- Hinged door on a motor drive's keypad. Shut, it hides the mode, stop and run keys; dial, display and escape key stay in use. A seal wire can lock it.
- Places are right/up from the dial's axis; depths are from the carrier's face.
- Hinge: axis 33.7 left, 2.2 in front. Knuckles with 1.8 bores face each other at 40.8 up and 52.8 down; the lower one springs. Swing 139°.
- Dial 23.4 across; escape key 11.6 at 17/12.4; lens from -23.4 to 24, above 21.8, with a lamp pipe 3 across on its right edge, at 24.2/30.8.
- Hidden keys: -19.2/12.4, 21.5/-4.9, 20.1/-16.8, standing 2 proud. A removable blank, two joined 16 circles, fits in the door over the last two.
- Seal eye: 3.4 x 1.6 at 31.9/-22.2, 4.4 proud.
- Catch: edge 33.8 right at height -22.2, ending 10 behind the face. A 7 to 13 N pull opens it.
- Housing begins 39.7 left and 43.8 up.
- 20,000 yearly.

Hinge pins, hook and panel are one piece, injection moulded in PC-ABS, which bends enough for a snap hook.

- **Panel:** 71.1 x 96.8, its back 2.7 in front of the carrier. The hidden keys stand 2 proud, so the shut door clears them by 0.7. A 1.1 rim and cross ribs stiffen it.
- **Openings:** 24.3 for the dial, 12.1 for the escape key, and a notch open at the top for the lens. The blank has its own opening with seats.
- **Hinge:** 1.6 pins on a round spine. The plain upper pin goes in first; the lower one is coned, so it pushes the sprung knuckle aside and snaps in.
- **Hook:** 6 wide, 1.55 thick, catching 12.7 from its root with about 0.73 of lap. Its barb is eased at 45°, so a pull on the finger tab frees it; the force is to be tested.
- **Seal slot:** 4 x 10, so a wire can be threaded through the eye with the door shut.

The model, in build123d:

```python
"""Door."""

from math import radians, tan
from build123d import *

THIN = 2
DRAFT = 0.5
SEAM = 0.5
SNUG = 0.05
PLAY = 0.2
EASY = 0.3
SMALL_R = 0.5
FAR, THROUGH = 200, 4  # how far cutters reach: past everything, through one wall
BARB, BARB_LAND, BARB_RAMP, BARB_TIP, BARB_INSET = 0.7, 0.7, 2.4, 0.4, 0.3
DOOR_U, DOOR_V, DOOR_BACK, DOOR_LOW, DOOR_FACE, DOOR_RIM = (-35.6, 35.5), (-54.4, 42.4), 2.7, 4.1, 4.7, 1.1
DOOR_R, DOOR_EDGE_R, SPINE_WEB, EMBOSS = 1.5, 0.6, 1.5, 0.3
HINGE_U = -33.7
HINGE_W = 2.2
HINGE_PIN = 1.6
KNUCKLE = 1.6
KNUCKLE_R = 2
HINGE_CONE = 35
DOOR_RIBS = [(20, 34.5), (2, -11), (-16.8, 11), (-29.4, 34.5), (-42, 34.5)]  # height, and where each ends
WINDOW_U, WINDOW_V = (-23.8, 24.4), (21.4, DOOR_V[1])
WINDOW_R = 0.6
LAMP_NOTCH = (5, 3.6, 1)
LAMP_MARK_AT = (28.6, 30.3)
LAMP_MARK = 1.2
LAMP_AT = (24.2, 30.8)
ESCAPE_AT = (17, 12.4)
ESCAPE_D = 11.6
DIAL_OPENING, ESCAPE_OPENING = (24.3, 26.2, 0.5), (ESCAPE_D + SEAM, 16.6, 1)  # bore, dish and its depth
LOBES = [(21.5, -4.9), (20.1, -16.8)]
LOBE_R = 8
WAIST_R = 12
BLANK_ARM = (3, 1.2, BARB)
BLANK_SEAT = 1.2
SEAL_AT = (31.9, -22.2)
SEAL_SLOT = (4, 10)
FINGER_TAB, TAB_OUT, TAB_W, TAB_R = (30.2, 34.5), 1.3, (2.5, 4), 0.4
HOOK_WIDE, HOOK_T, HOOK_W, HOOK_SLIT, HOOK_BARB, HOOK_EASE = 6, 1.6, -10, 1.2, 0.9, 45
CREASE, CREASE_END = [(-30.3, DOOR_V[1] + 1), (-26.6, 4.5), (-21.6, -29.4)], 26
MODE_PAD, BADGE, LABEL_FIELD = ((-26.5, -12), (4.7, 20.6)), ((-24, 8.5), (-22.9, -16.7)), ((-30, 33.5), (-53.3, -31.5))
LABEL_T = 0.1
CUT = Mode.SUBTRACT
ALL = (-FAR, FAR)


def about(middle, size):
    return middle - size / 2, middle + size / 2


def grown(span, by):
    return span[0] - by, span[1] + by


def pad(xs, ys, zs, draft=0, r=0, mode=Mode.ADD):
    """A rectangle sketched at zs[0] and extruded to zs[1], narrowing by the draft."""
    with BuildSketch(Plane.XY.offset(zs[0])) as plan:
        with Locations((sum(xs) / 2, sum(ys) / 2)):
            Rectangle(abs(xs[1] - xs[0]), abs(ys[1] - ys[0]))
        if r:
            fillet(plan.vertices(), r)
    return extrude(plan.sketch, zs[1] - zs[0], taper=draft, mode=mode)


def pegs(places, diameter, zs, draft=0, mode=Mode.ADD):
    """Circles sketched at zs[0] and extruded to zs[1], narrowing by the draft."""
    with BuildSketch(Plane.XY.offset(zs[0])) as plan:
        with Locations(*places):
            Circle(diameter / 2)
    return extrude(plan.sketch, zs[1] - zs[0], taper=draft, mode=mode)


def holes(places, diameter, zs, draft=0):
    return pegs(places, diameter, zs, draft, CUT)


def turned(corners, mode=Mode.ADD, place=(0, 0)):
    """A polygon of (radius, z) corners, revolved about an upright axis."""
    with BuildSketch(Plane((*place, 0), x_dir=(1, 0, 0), z_dir=(0, -1, 0))) as half:
        Polygon(*corners, align=None)
    return revolve(half.sketch, Axis((*place, 0), (0, 0, 1)), mode=mode)


def snap_arm(root, along, toward, length, wide, thick, barb, ease=0):
    """A drafted arm whose barb catches that length from the root; the root lies on the barb's side. A barb that is eased by an angle lets go when pulled."""
    along, toward = Vector(along), Vector(toward)
    back = barb * tan(radians(ease))
    nose = back + BARB_TIP + BARB_RAMP * barb
    with BuildSketch(Plane(root, x_dir=toward, z_dir=along)) as foot:
        Rectangle(thick, wide, align=(Align.MAX, Align.CENTER))
    extrude(foot.sketch, length + nose, taper=DRAFT)
    with BuildSketch(Plane(root, x_dir=along, z_dir=along.cross(toward))) as hook:
        Polygon((length - BARB_INSET * back / barb, -BARB_INSET), (length + back, barb), (length + back + BARB_LAND * barb, barb), (length + nose, -BARB_INSET), align=None)
    extrude(hook.sketch, wide / 2 - BARB_INSET, both=True)


def lobes(grow, w):
    """The outline of the blank over the stop and run keys."""
    with BuildSketch(Plane.XY.offset(w)) as plan:
        with Locations(*LOBES):
            Circle(LOBE_R + grow)
        waist = (LOBES[0][1] + LOBES[1][1]) / 2
        fillet(plan.vertices().filter_by_position(Axis.Y, *about(waist, LOBE_R)), WAIST_R - grow)
    return plan.sketch


spine = HINGE_U - DOOR_U[0]
back = HINGE_W - spine
with BuildPart() as part:
    pad((HINGE_U, DOOR_U[1]), DOOR_V, (back, DOOR_FACE), DRAFT)
    fillet([e for e in part.edges() if e.center().X > 0 and e.length < DOOR_FACE], DOOR_R)
    fillet([e for e in part.faces().sort_by(Axis.Z)[-1].edges() if e.center().X > HINGE_U + spine], DOOR_EDGE_R)
    pad((HINGE_U + spine + SPINE_WEB, DOOR_U[1] - DOOR_RIM), grown(DOOR_V, -DOOR_RIM), (back, DOOR_BACK), mode=CUT)
    # the field outside the crease sinks toward the hinge
    rise = Vector(CREASE_END - HINGE_U, 0, DOOR_FACE - DOOR_LOW)
    with BuildSketch(Plane((0, 0, DOOR_LOW - HINGE_U * rise.Z / rise.X), x_dir=rise, z_dir=rise.cross(Vector(0, 1, 0)))):
        with BuildLine():
            ThreePointArc(*CREASE)
            Polyline(CREASE[2], (FAR, CREASE[2][1]), (FAR, -FAR), (-FAR, -FAR), (-FAR, CREASE[0][1]), CREASE[0])
        make_face()
    extrude(amount=THROUGH, mode=CUT)
    pad(*MODE_PAD, (DOOR_BACK + 1, DOOR_FACE + EMBOSS))
    pad(*BADGE, (DOOR_FACE - EMBOSS, DOOR_FACE), mode=CUT)
    pad(*LABEL_FIELD, (DOOR_BACK + 1, DOOR_FACE + LABEL_T), r=SMALL_R)
    # round spine with a pin at each end
    with BuildSketch(Plane.XZ.offset(-DOOR_V[1])):
        with Locations((HINGE_U, HINGE_W)):
            Circle(spine)
    extrude(amount=DOOR_V[1] - DOOR_V[0])
    for v in DOOR_V:
        pad((-FAR, HINGE_U + KNUCKLE_R + 2 * EASY), about(v, 2 * (KNUCKLE + PLAY)), ALL, mode=CUT)
    with BuildSketch(Plane.XY.offset(HINGE_W)):  # the plain upper pin goes in first, then the coned lower one snaps in
        low, high, flank = DOOR_V[0] + KNUCKLE, DOOR_V[1] - PLAY, HINGE_U + HINGE_PIN / 2
        tip = flank - BARB * tan(radians(HINGE_CONE))
        Polygon((HINGE_U, low - BARB), (tip, low - BARB), (flank, low), (flank, high), (HINGE_U, high), align=None)
    revolve(axis=Axis((HINGE_U, 0, HINGE_W), (0, 1, 0)))
    add([pad((HINGE_U + spine, end), about(v, DOOR_RIM), (DOOR_BACK, back), DRAFT, mode=Mode.PRIVATE) for v, end in DOOR_RIBS])
    # window, lamp notch, dial, escape key and blank
    pad(WINDOW_U, (WINDOW_V[0], FAR), (DOOR_FACE, 0), DRAFT, WINDOW_R, CUT)
    with BuildSketch():
        with Locations(LAMP_AT):
            RectangleRounded(*LAMP_NOTCH)
        with Locations(SEAL_AT):
            SlotOverall(SEAL_SLOT[1], SEAL_SLOT[0], rotation=90)
    extrude(amount=DOOR_FACE, mode=CUT)
    holes([LAMP_MARK_AT], LAMP_MARK, (DOOR_FACE, DOOR_FACE - EMBOSS))
    for place, (bore, dish, deep) in (((0, 0), DIAL_OPENING), (ESCAPE_AT, ESCAPE_OPENING)):
        turned([(0, 0), (bore / 2, 0), (bore / 2, DOOR_FACE - deep), (dish / 2, DOOR_FACE), (0, DOOR_FACE)], CUT, place)
    extrude(lobes(PLAY, DOOR_BACK), THIN, mode=CUT)
    for side, (u, v) in zip((1, -1), LOBES):  # seats for the blank
        pad((u + side * (LOBE_R - BLANK_SEAT), u + side * (LOBE_R + THIN)), about(v, BLANK_ARM[0]), (DOOR_BACK, DOOR_BACK - BLANK_SEAT))
    pad(FINGER_TAB, (DOOR_V[0] - TAB_OUT, DOOR_V[0] + 1), TAB_W, r=TAB_R)
    # hook behind the seal slot
    pad((SEAL_AT[0], FAR), about(SEAL_AT[1], HOOK_WIDE + 2 * HOOK_SLIT), (0, DOOR_BACK), mode=CUT)
    snap_arm((DOOR_U[1] - HOOK_T, SEAL_AT[1], DOOR_BACK), (0, 0, -1), (-1, 0, 0), DOOR_BACK - HOOK_W, HOOK_WIDE, HOOK_T - SNUG, HOOK_BARB, HOOK_EASE)

result = part.part
```
